Small work platforms beside a machine have a rectangular frame under a grating. This part is one long side of that frame.

1. Datum: the walking surface. The grating is 30 mm thick, lies on the frame and ends 15 mm inside its outer edge.
2. The frame is 1395 mm long outside. At both ends a cross member of the same section meets this side at a right angle, and the corner must be closed.
3. Two legs stand beneath, 602 mm each way from the middle.
4. Guard rails of 38 mm tube stand against the outer face. They rise 1 m above the walking surface and take 300 N per metre at the top.
5. The deck carries 2 kN/m² and is up to 1300 mm wide.
6. Nothing may hang lower than 200 mm under the walking surface between the legs.
7. 40 a year.

The guard rails decide the section here, not the floor load. The deck puts about 1.8 kN on this side, and over 1205 mm between legs that is only 6 MPa in the tube chosen. The rails need a tall face, though, so that their feet can be welded over a good length against tipping. A rectangular tube of 152.4 x 50.8 mm, set on edge, gives that and ends 182 mm under the walking surface.

Its 50.8 mm top leaves 36 mm under the grating's edge. The wall is 3.2 mm.

Both ends are sawn at 45°, so the corners close without caps and the tube measures 1395 mm along its outer face. It has no holes, and the saw is the only machine it needs before welding.

The model, in build123d:

```python
"""Far platform side.

The tube lies along z, from the middle of one sawn end. y is up and the outer face is toward -x;
the walking surface is at y = 106.2, 30 above the tube's top.
"""

import math
from build123d import *

RIGHT = (1, 0, 0)
BACK = (0, 1, 0)
UP = (0, 0, 1)
UNDER = (Align.CENTER, Align.CENTER, Align.MAX)
FRONT_DECK = (2760, 1300, 860)
SIDE_DECK = (1395, 1000, 1200)
FAR_DECK = (SIDE_DECK[0], *FRONT_DECK[1:])
DECK_RAIL = {"type": "box", "w": 50.8, "h": 152.4, "wall": 3.2, "r": 5}


def at(x=0, y=0, z=0, up=UP, along=None):
    """A place whose own z points along up, and whose own x points along along."""
    return Plane((x, y, z), x_dir=along or (BACK if abs(up[0]) > 0.99 else RIGHT), z_dir=up).location


def section(stock):
    """The cross-section of a stock bar, tube or extrusion."""
    kind, wall = stock["type"], stock.get("wall")
    with BuildSketch() as cut:
        if kind in ("round", "tube"):
            Circle(stock["d"] / 2)
            if wall:
                Circle(stock["d"] / 2 - wall, mode=Mode.SUBTRACT)
        elif kind == "box" and not stock["r"]:
            Rectangle(stock["w"], stock["h"])
            Rectangle(stock["w"] - 2 * wall, stock["h"] - 2 * wall, mode=Mode.SUBTRACT)
        elif kind == "box":
            RectangleRounded(stock["w"], stock["h"], stock["r"])
            RectangleRounded(stock["w"] - 2 * wall, stock["h"] - 2 * wall, stock["r"] - wall, mode=Mode.SUBTRACT)
        elif kind == "rect":
            Rectangle(stock["w"], stock["h"])
        else:
            Polygon(*stock["outline"], align=None)
            for void in stock["holes"]:
                Polygon(*void, align=None, mode=Mode.SUBTRACT)
    return cut.sketch


def sawn(stock, length, mitres=(0, 0), holes=()):
    """A length of stock along z. mitres lean its ends along x; a hole is (mouth, outward direction, diameter, depth)."""
    spare = 200 if any(mitres) else 0
    with BuildPart() as bar:
        extrude(Pos(0, 0, -spare) * section(stock), amount=length + 2 * spare, dir=UP)
        if spare:
            for z, mitre, keep in zip((0, length), mitres, (Keep.TOP, Keep.BOTTOM)):
                split(bisect_by=Plane((0, 0, z), z_dir=(-math.tan(math.radians(mitre)), 0, 1)), keep=keep)
        for d, depth in sorted({hole[2:] for hole in holes}):
            with Locations(*[at(*hole[0], hole[1]) for hole in holes if hole[2:] == (d, depth)]):
                Cylinder(d / 2, depth, align=UNDER, mode=Mode.SUBTRACT)
    return bar.part


deck = FAR_DECK

result = sawn(DECK_RAIL, deck[0] - DECK_RAIL["w"], (45, -45))
```
